One of six walls of a cover over servo drives, standing on a flat base plate. This one carries the fan and stays in place, with one neighbour, when the rest is removed.

- Datum: the cover's middle, at the plate's surface.
- Plan: a regular hexagon; this wall's outer face is 294 mm from the datum. The next wall meets it at a 120° corner and is joined to it permanently.
- Machine legs lean in overhead: above 162 mm the wall must fall back at 45°.
- A flat lid lies at 226 mm height, where the hexagon measures 228 mm from middle to flat.
- Plate: M5 threads 308 mm from the datum, in the middle and 150 mm to each side, reached from outside.
- Fan: 80 mm square, 25 mm thick, fixing holes on a 71.5 mm square, centred 80 mm up, inside. It blows outward; fingers must stay out. Its blades begin 4.8 mm behind the face that lies against the wall.
- Dry laboratory. 50 a year.

At 50 a year this is laser and bending work: one blank, two bends, no tooling. Stainless steel of 1.5 mm needs no paint, and its corner seam can be TIG welded and dressed.

The first bend turns out a 22 mm foot, with three 5.5 mm holes for the plate's screws. The second tips the wall back by 45° at 162 mm, out of the legs' way. The sloping part narrows from 338 to 263 mm, so neighbouring walls meet along the hexagon's corners. Each side of the upright is 0.05 mm short, which leaves a 0.1 mm seam; on the slope it widens to about 0.5 mm near the bend, which the weld's filler closes.

The fan's grille is cut straight into the sheet: nine slots, 4 mm wide at 8 mm pitch, filling a 76 mm circle. The 4 mm ribs between them take the place of a separate guard; their distance from the blades is to be tested. The slots' width keeps fingers safe: by ISO 13857 a 5 mm slot needs 10 mm to the blades, and these turn only 6.3 mm behind the wall's outer face, 3.7 mm too near. A slot of up to 4 mm needs only 2 mm. As 4 mm is the limit, the slots are cut to +0/-0.2 mm. With 4 mm open in every 8, about half of the ring that the blades sweep is free; with 5 mm it would be about 60%. Four 4.5 mm holes take the fan's screws.

The model, in CadQuery:

```python
"""Fan wall."""

import math
import cadquery as cq

SHEET_T, BEND_R, COVER_FLAT, EAVE, LEAN, SLOPE_L, COVER_FOOT, SEAM_GAP = 1.5, 1.5, 294, 162, 45, 92, 22, 0.1
COVER_SCREW_R = COVER_FLAT + 14
WALL_HALF = (COVER_FLAT - SHEET_T) * math.tan(math.pi / 6) - SEAM_GAP / 2
RIM_FLAT = COVER_FLAT - SLOPE_L * math.sin(math.radians(LEAN)) - SHEET_T * math.cos(math.radians(LEAN))
RIM_Z = EAVE + SLOPE_L * math.cos(math.radians(LEAN)) - SHEET_T * math.sin(math.radians(LEAN))
RIM_HALF = RIM_FLAT * math.tan(math.pi / 6) - SEAM_GAP / 2
BACK_SCREWS = (-150, 0, 150)
FAN_Z = 80
FAN_SLOT = 4  # at most: a wider slot needs 10 to the blades, which turn 6.3 behind the outer face
FAN_HOLES = [(x, FAN_Z + z) for x in (-35.75, 35.75) for z in (-35.75, 35.75)]  # 80 mm fan
FAN_SLOTS = [(8 * k, 2 * math.sqrt(38**2 - (8 * k) ** 2)) for k in range(-4, 5)]
CLEAR = {3: 3.4, 4: 4.5, 5: 5.5, 6: 6.6}


def wall_body():
    """Foot, upright and slope, as (y, z) with the outside toward -y, or (y, z, radius) at the bends."""
    sin, cos, t, y = math.sin(math.radians(LEAN)), math.cos(math.radians(LEAN)), SHEET_T, -COVER_FLAT
    corners = [
        (y - COVER_FOOT, 0),
        (y + t, 0, BEND_R + t),
        (y + t, EAVE - t * math.tan(math.radians(LEAN / 2)), BEND_R),
        (-RIM_FLAT, RIM_Z),
        (y + SLOPE_L * sin, EAVE + SLOPE_L * cos),
        (y, EAVE, BEND_R + t),
        (y, t, BEND_R),
        (y - COVER_FOOT, t),
    ]
    body = (
        cq.Workplane("YZ")
        .workplane(offset=-WALL_HALF)
        .polyline([c[:2] for c in corners])
        .close()
        .extrude(2 * WALL_HALF)
    )
    for cy, cz, r in (c for c in corners if len(c) > 2):
        body = body.edges(cq.selectors.NearestToPointSelector((0, cy, cz))).fillet(r)
    return body


def fan_openings():
    """Slots and screw holes for the fan, through the wall's upright."""
    s = cq.Workplane("XZ").workplane(offset=COVER_FLAT - SHEET_T)
    for z, length in FAN_SLOTS:
        s = s.pushPoints([(0, FAN_Z + z)]).slot2D(round(length), FAN_SLOT)
    return s.pushPoints(FAN_HOLES).circle(CLEAR[4] / 2).extrude(SHEET_T)


slope = cq.Plane(
    origin=(0, -RIM_FLAT, RIM_Z),
    xDir=(1, 0, 0),
    normal=(0, -math.cos(math.radians(LEAN)), math.sin(math.radians(LEAN))),
)

wall = wall_body()
for side in (-1, 1):
    wall = wall.cut(
        cq.Workplane(slope)
        .workplane(offset=-3)
        .polyline([
            (side * WALL_HALF, -SLOPE_L),
            (side * (WALL_HALF + 1), -SLOPE_L),
            (side * (WALL_HALF + 1), 1),
            (side * RIM_HALF, 1),
            (side * RIM_HALF, 0),
        ])
        .close()
        .extrude(6)
    )

screw_holes = (
    cq.Workplane("XY")
    .pushPoints([(x, -COVER_SCREW_R) for x in BACK_SCREWS])
    .circle(CLEAR[5] / 2)
    .extrude(SHEET_T)
)

result = wall.cut(screw_holes).cut(fan_openings())
```
